- Base of a truck's tiller: sits on top of the steering column and turns with it through an opening in the hood.
- Datum: the column's shoulder, on its axis.
- Column: 45 mm end, 50 mm long above the shoulder, with a 14 x 9 x 36 key.
- Hood opening: 92 mm across. A deck just under the hood closes in its rear half, with a 90 mm opening round the same axis. The hood's top is at most 22 mm above the shoulder close to the opening, which should not show from above.
- Tiller: hangs between two 10 mm upright plates with M6 threads in their 60 mm long feet, 45.5 mm either side of the axis, 22 mm ahead and behind. A cam on it sweeps down to 53.5 mm above the shoulder.
- An M8 x 1 switch looks up at that cam, 32 mm to one side and 8 mm forward.
- Load: 400 N at the grips, 0.44 m above the plates' feet, in any direction.
- One per truck; 400 a year.

The hood's opening splits this part in two: a narrow neck that turns inside it and a wide flange that hides it. Both are round, so I turn it from one S355 blank, 52 mm high. That leaves 1.5 mm under the tiller's cam.

- The neck is 80 mm across, 6 mm clear of the hood's opening and 5 mm clear of the deck's.
- The flange is 128 mm across and starts 25 mm above the shoulder, 3 mm over the hood. Its top edge is rounded 8 mm, since hands come near it.
- Four M6 countersunk screws come up through the flange into the tiller's plates, so no heads show on top. 400 N at 0.44 m is 176 N m, which pulls about 1.7 kN on each of two screws.
- The 45 mm bore has a broached keyway. An M8 set screw in the neck stops it lifting.
- The switch screws into a thread through flange and neck, with 3 mm of wall left outside it.

The model, in build123d:

```python
"""Turret. Its keyway faces +x as it is made, and the front in the truck.
The origin is on the axis in the top face, 52 above the column's shoulder; the heights named below count from the floor, with the shoulder at 628."""

import math
from build123d import *

X = Vector(1, 0, 0)
Z = Vector(0, 0, 1)
sin, cos, tan = (lambda angle, f=f: f(math.radians(angle)) for f in (math.sin, math.cos, math.tan))
SIDES = (1, -1)
SUB = Mode.SUBTRACT


def both(points):
    """Points on the right, then their twins on the left."""
    return [(side * p[0], *p[1:]) for side in SIDES for p in points]


CLEAR = {3: 3.4, 4: 4.5, 5: 5.5, 6: 6.6, 8: 9, 10: 11, 12: 13.5}
SUNK_HEAD = 2.24  # ISO 10642, times the thread
KEYS = {12: (4, 4, 2.5), 14: (5, 5, 3), 20: (6, 6, 3.5), 25: (8, 7, 4), 28: (8, 7, 4), 45: (14, 9, 5.5)}  # DIN 6885 by shaft: width, height, depth in the shaft
LEAD_IN = 0.5
PLATE = 10
COLLAR_D = 80
TURRET_BORE = 45
TURRET_D = 128
TURRET_Z = 653
TURRET_TOP = 680
TURRET_NECK_Z = 628
TILLER = (-8, 722)
ARM_W = 80
TILLER_LUG_X, TILLER_LUG_SCREWS = ARM_W / 2 + 0.5, (-22, 22)
TILLER_SWITCH = (32, TILLER[0])


def rounded_path(points):
    """An open line through points; a third number rounds that corner."""
    with BuildLine() as line:
        start = Vector(points[0][:2])
        for before, here, after in zip(points, points[1:], points[2:]):
            corner, radius = Vector(here[:2]), here[2] if len(here) > 2 else 0
            a, b = (Vector(before[:2]) - corner).normalized(), (Vector(after[:2]) - corner).normalized()
            back = radius / tan(a.get_angle(b) / 2)
            if (corner + a * back - start).length > 1e-6:
                Line(start, corner + a * back)
            if radius:
                TangentArc(corner + a * back, corner + b * back, tangent=-a)
            start = corner + b * back
        Line(start, points[-1][:2])
    return line.wire()


def outline(points, mode=Mode.ADD):
    """A closed shape through points, in the sketch that is open."""
    middle = tuple((a + b) / 2 for a, b in zip(points[0][:2], points[-1][:2]))
    add(Face(rounded_path([middle, *points, middle])).clean(), mode=mode)


def chamfered(profile):
    """A turned profile of (diameter, z, chamfer) as (radius, z) points; a negative chamfer is a radius, and stays as the third number."""
    flat, out = [Vector(p[0] / 2, p[1]) for p in profile], []
    for k, (p, here) in enumerate(zip(profile, flat)):
        size = p[2] if len(p) > 2 else 0
        if size > 0:
            out += [tuple(here + (flat[n % len(flat)] - here).normalized() * size)[:2] for n in (k - 1, k + 1)]
        else:
            out.append((here.X, here.Y, -size))
    return out


def half_section(profile):
    with BuildSketch(Plane.XZ) as section:
        outline(chamfered(profile))
    return section.sketch


def turned(profile):
    with BuildPart() as p:
        revolve(half_section(profile), Axis.Z)
    return p.part


def spots(points, way, level):
    """Places on a face that looks along way: points are (x, y), (x, z) or (y, z), level is the third coordinate."""
    return [Plane((level, u, v) if way.X else (u, level, v) if way.Y else (u, v, level), z_dir=way).location for u, v in points]


def drill(places, diameter, depth, sink=0):
    """Holes into a face, countersunk to the diameter sink."""
    mouth = [(sink, 0), (diameter, (diameter - sink) / 2)] if sink else [(diameter, 0)]
    with Locations(*places):
        add(turned([(0, 0.5), (mouth[0][0], 0.5), *mouth, (diameter, -depth), (0, -depth)]), mode=SUB)


def countersink(places, size, depth):
    drill(places, CLEAR[size], depth, SUNK_HEAD * size)


def keyway_top(bore):
    return bore / 2 + KEYS[bore][1] - KEYS[bore][2] + 0.3


def hub_keyway(bore, low, high):
    with Locations((0, 0, low)):
        Box(keyway_top(bore), KEYS[bore][0], high - low, align=(Align.MIN, Align.CENTER, Align.MIN), mode=SUB)


TURRET = [(d, z - TURRET_TOP, *edge) for d, z, *edge in [
    (TURRET_BORE, TURRET_NECK_Z, 1), (COLLAR_D, TURRET_NECK_Z, 1), (COLLAR_D, TURRET_Z), (TURRET_D, TURRET_Z, 1), (TURRET_D, TURRET_TOP, -8), (TURRET_BORE, TURRET_TOP, LEAD_IN)]]
TURRET_SCREWS = both([(TILLER_LUG_X + PLATE / 2, y) for y in TILLER_LUG_SCREWS])

with BuildPart() as p:
    revolve(half_section(TURRET), Axis.Z)
    hub_keyway(TURRET_BORE, TURRET_NECK_Z - TURRET_TOP, 0)
    countersink(spots([(-y, x) for x, y in TURRET_SCREWS], -Z, TURRET_Z - TURRET_TOP), 6, TURRET_TOP - TURRET_Z)
    drill(spots([(-TILLER_SWITCH[1], TILLER_SWITCH[0])], Z, 0), 8, TURRET_TOP - TURRET_NECK_Z)
    drill(spots([(0, TURRET_NECK_Z + 10 - TURRET_TOP)], -X, -COLLAR_D / 2), 8, 22)

result = p.part
```
